A scanner's steel guard is bolted to the corner of a vehicle frame, and a thin painted skirt lies between them. Design the spacer that carries the clamping force past the skirt. The frame's face and the guard's back are parallel and 31.2 mm apart, and one M8 bolt passes through each spacer. The skirt has openings 30 mm high, centred on the bolts. At the lower pair of bolts, a 26 mm hole for the scanner's leads lies midway between two bolts that are 50 mm apart, and it must stay free. A tightened bolt presses with about 17 kN. The place is indoors but close to the floor, and 192 pieces are needed a year.

With the bolt force going straight through a solid spacer, the skirt carries nothing and the guard sits firmly on the frame. The length is therefore the gap itself, 31.2 mm.

I want as wide a foot as the place allows. The lead hole reaches 13 mm from the middle and the bolt is at 25 mm, which leaves a radius of 12 mm. So the spacer is 24 mm across, and it also passes the 30 mm opening with 3 mm above and below. With a 9 mm bore for the M8 bolt, 17 kN presses on 352 mm² at the chamfered ends, about 48 MPa.

It is a plain turned piece with a bore and small edge chamfers. Free-cutting steel suits that, since nothing is welded to it, and zinc plating protects it near the floor.

The model, in FreeCAD:

```python
"""Scanner standoff."""

import math
import FreeCAD as App
import Part
from FreeCAD import Vector

T19 = 1.9
CLEAR = {3: 3.4, 4: 4.5, 5: 5.5, 6: 6.6, 8: 9, 10: 11, 12: 13.5}  # ISO 273 clearance holes
CORNER_R = 95
CORNER_FACE = (CORNER_R - T19) * math.cos(math.radians(45))  # from the corner's centre to the face of its tube
GUARD_BACK = 97
STANDOFF_OUT, STANDOFF_BORE = (24, GUARD_BACK - CORNER_FACE), CLEAR[8]

d, end = STANDOFF_OUT
edge = 0.5  # a lead-in chamfer on every outer edge

standoff = Part.makeCylinder(d / 2, end)
standoff = standoff.makeChamfer(edge, [e for e in standoff.Edges if isinstance(e.Curve, Part.Circle)])
standoff = standoff.cut(Part.makeCylinder(STANDOFF_BORE / 2, end + 2, Vector(0, 0, -1)))

result = standoff
Part.show(result)
```
